Design the housing that protects and cools one motor's speed controller on a drone's arm, in rain and rotor wash; x counts from the motor's axis, z from the arm's, and 1200 are needed a year. A flat lid closes it at z = 29.8 with four M3 screws, and the 132 x 61 mm board, centred at x = -144 with corners of 13.5 mm radius, hangs with its back at z = 53.2 on M3 screws at x = -194, -150 and -94, y = ±26; a 1 mm heat pad of 47 x 59 mm lies on that back at x = -122, where three soldered lead ends stand out at x = -126, y = 0 and ±19.5. Toward the motor, a socket 22 mm wide leaves below z = 42, where a flat saddle begins at x = -68 with M4 threads at x = -63.5, y = ±30. Lid and socket are bedded in silicone sealant.

The heat has one way out, through the pad into the roof, so the case is aluminium with its fins in one piece with that roof. I mill it from a finned 6063 profile: the fins come with the stock, and the room, the ends, the fins' step, the openings and the threads are cut.

Over the pad the ceiling comes down to 0.8 mm from the board, which squeezes the pad by a fifth. Elsewhere it rises and leaves a 1.4 mm roof. Three 9 mm wells clear the soldered ends. Ribs under the two outer fins give the board's screws their depth of thread.

The room's corners have a 15 mm radius, which leaves metal for the lid's screws without separate bosses. Nine fins stand 6.5 mm apart, the middle seven up to z = 72 and lower toward the motor. A 3 mm tongue lies on the saddle and takes its two screws, and a notch under it lets the socket through. The notch is 22.6 mm wide, which leaves 0.3 mm on each side of the socket: at the socket's own 22 mm, a moulded part would have no play and the sealant no room at its sides.

The part in FreeCAD (millimetres):

```python
"""Controller case. A finned tub, open toward the tube, with a tongue that lies on the saddle."""

import math
import FreeCAD as App
import Part
from FreeCAD import Vector

BOTH = (1, -1)
PITCH = {3: 0.5, 4: 0.7, 5: 0.8, 6: 1, 8: 1.25, 16: 1}  # coarse, but for M16 x 1
CLEAR = {3: 3.4, 4: 4.5, 5: 5.5, 6: 6.6, 8: 9}
TUBE_D = 57.15
SADDLE_TOP = 42
PHASE_WINDOW = (-51, 12, 22)  # x, length, width
ESC_X, ESC_W, ESC_STEP, ESC_WALL, ESC_CORNER = (-213, -75), 68, 47, 1.4, 15
ESC_CEILING, ESC_ROOF, FIN_TOP, FIN_LOW, FIN_T, FIN_PITCH, FIN_COUNT = 56.1, 57.5, 72, 67, 1.2, 6.5, 9
FIN_STEP_X, FIN_SLOPE = -150, 30
TONGUE_END = -58
TONGUE_T = 3
TONGUE_SCREW = (-63.5, 30)
ESC_SCREW_IN, TRAY_THREAD = 4.2, 8
TRAY_T = 0.76
RIVET_NUT = (6, 9, 9, 0.5)  # body, its length, head, its height
PHASE_NOTCH = (PHASE_WINDOW[2] + 0.6, SADDLE_TOP)  # 0.3 a side round the socket, for play and sealant
ESC_BOARD_Z = 53.2
BOARD_SCREW_X, BOARD_SCREW_Y, BOARD_THREAD, LAND_D, LAND_RIB = (-50, -6, 50), 26, 5.2, 7, (5.5, 63.5)
HEAT_PAD_X = 22
HEAT_GAP = 0.8
SOLDER_WELL, CEILING_R = (9, 2.3), 3.3  # wells keep the case clear of the soldered leads' ends
TRAY_Z = TUBE_D / 2 + RIVET_NUT[3]
ESC_MID, ESC_LEN = sum(ESC_X) / 2, ESC_X[1] - ESC_X[0]
PHASE_PADS = [(-126, y) for y in (-19.5, 0, 19.5)]
CORNERS = [(sx, sy) for sx in BOTH for sy in BOTH]
TONGUE_SCREWS = [(TONGUE_SCREW[0], s * TONGUE_SCREW[1]) for s in BOTH]
BOARD_SCREWS = [(x, s * BOARD_SCREW_Y) for x in BOARD_SCREW_X for s in BOTH]
TRAY_SCREWS = [(ESC_MID + sx * (ESC_LEN / 2 - ESC_SCREW_IN), sy * (ESC_W / 2 - ESC_SCREW_IN)) for sx, sy in CORNERS]


def hole(x, y, z, d, depth):
    """A hole up into the case from a point."""
    return Part.makeCylinder(d / 2, depth, Vector(x, y, z))


def tapped(x, y, z, size, depth):
    """A blind thread, drilled four pitches deeper."""
    return hole(x, y, z, size, depth).fuse(hole(x, y, z, size - PITCH[size], depth + 4 * PITCH[size]))


def mirrored(half):
    """A whole outline from its half at positive first coordinates."""
    return half + [(-u, v) for u, v in reversed(half) if u]


def prism(points, direction):
    """A closed outline, extruded."""
    return Part.Face(Part.makePolygon(points + points[:1])).extrude(direction)


def upright_edges(shape):
    return [e for e in shape.Edges if e.BoundBox.ZLength > 1]


def esc_body():
    half, low = ESC_W / 2, TRAY_Z + TRAY_T
    start, length = ESC_X[0], TONGUE_END - ESC_X[0]
    outline = mirrored([(half, low), (half, ESC_STEP), (half - 0.8, ESC_STEP + 0.8), (half - 0.8, ESC_ROOF - 1.5), (half - 2.3, ESC_ROOF)])
    body = prism([Vector(start, y, z) for y, z in outline], Vector(length, 0, 0))

    def rib(y, width, height):
        return Part.makeBox(length, width, height, Vector(start, y - width / 2, ESC_ROOF))

    inner = (FIN_COUNT - 3) / 2
    ribs = [rib((i - inner) * FIN_PITCH, FIN_T, FIN_TOP - ESC_ROOF) for i in range(FIN_COUNT - 2)]
    for s in BOTH:
        ribs.append(rib(s * FIN_PITCH * (FIN_COUNT - 1) / 2, FIN_T, FIN_LOW - ESC_ROOF - 1))
        # these ribs cover the ends of the board screws' holes, which reach above the roof
        ribs.append(rib(s * BOARD_SCREW_Y, LAND_RIB[0], LAND_RIB[1] - ESC_ROOF))
    return body.multiFuse(ribs).removeSplitter()


def rounded_block(length, width, height):
    block = Part.makeBox(length, width, height, Vector(-length / 2, -width / 2, 0))
    return block.makeFillet(ESC_CORNER, upright_edges(block))


def land(x, y, height):
    """The land of a board screw, run out through the side wall."""
    r = LAND_D / 2
    tip = y - math.copysign(r, y)
    a, b = Vector(x - r, y, 0), Vector(x + r, y, 0)
    c, d = Vector(x + r, 2 * y, 0), Vector(x - r, 2 * y, 0)
    edges = [Part.Arc(a, Vector(x, tip, 0), b).toShape(), Part.makeLine(b, c), Part.makeLine(c, d), Part.makeLine(d, a)]
    return Part.Face(Part.Wire(edges)).extrude(Vector(0, 0, height))


def case_room(height, lands=False, pedestal=False):
    """The case's hollow, about its middle: whole, round the lands of the board's screws, or round the heat pad's pedestal too."""
    room = rounded_block(ESC_LEN - 2 * ESC_WALL, ESC_W - 2 * ESC_WALL - 1.6, height)
    if pedestal:
        length = BOARD_SCREW_X[2] - BOARD_SCREW_X[1]
        room = room.cut(Part.makeBox(length, ESC_W, height + 2, Vector(HEAT_PAD_X - length / 2, -ESC_W / 2, -1)))
    if lands:
        for x, y in BOARD_SCREWS:
            room = room.cut(land(x, y, height))
        # the sharp corners lie at the side walls and at the tips of the lands
        corners = []
        for e in upright_edges(room):
            y = abs(e.CenterOfMass.y)
            if y > BOARD_SCREW_Y - LAND_D / 2 - 0.5 and abs(y - BOARD_SCREW_Y) > 1:
                corners.append(e)
        room = room.makeFillet(CEILING_R, corners)
    return room


(start, end), low = ESC_X, TRAY_Z + TRAY_T
slope = (FIN_TOP - ESC_ROOF) / math.tan(math.radians(FIN_SLOPE))

tongue = [(end, SADDLE_TOP), (TONGUE_END, SADDLE_TOP), (TONGUE_END, SADDLE_TOP + TONGUE_T), (end, SADDLE_TOP + TONGUE_T)]
fins = [(end, FIN_LOW), (FIN_STEP_X, FIN_LOW), (FIN_STEP_X, FIN_TOP), (start + slope, FIN_TOP), (start, ESC_ROOF)]
side = [(start, low), (end, low)] + tongue + fins
case = esc_body().common(prism([Vector(x, -ESC_W, z) for x, z in side], Vector(0, 2 * ESC_W, 0)))

skirt = rounded_block(ESC_LEN - 2 * ESC_WALL, ESC_W - 2 * ESC_WALL, ESC_STEP - 1 - low)
rooms = [
    skirt,
    case_room(ESC_BOARD_Z - low),
    case_room(ESC_BOARD_Z + HEAT_GAP - low, lands=True),
    case_room(ESC_CEILING - low, lands=True, pedestal=True),
]
for room in rooms:
    case = case.cut(room.translated(Vector(ESC_MID, 0, low))).removeSplitter()

holes = [hole(x, y, ESC_BOARD_Z, *SOLDER_WELL) for x, y in PHASE_PADS]
holes += [tapped(ESC_MID + x, y, ESC_BOARD_Z, 3, BOARD_THREAD) for x, y in BOARD_SCREWS]
holes += [hole(x, y, SADDLE_TOP - 1, CLEAR[4], TONGUE_T + 2) for x, y in TONGUE_SCREWS]
holes += [tapped(x, y, low, 3, TRAY_THREAD) for x, y in TRAY_SCREWS]
notch_depth = ESC_STEP - low
notch = Part.makeBox(4 * ESC_WALL, PHASE_NOTCH[0], notch_depth, Vector(end - 2 * ESC_WALL, -PHASE_NOTCH[0] / 2, PHASE_NOTCH[1] - notch_depth))
for tool in holes + [notch]:
    case = case.cut(tool)

result = case.removeSplitter()
Part.show(result)
```
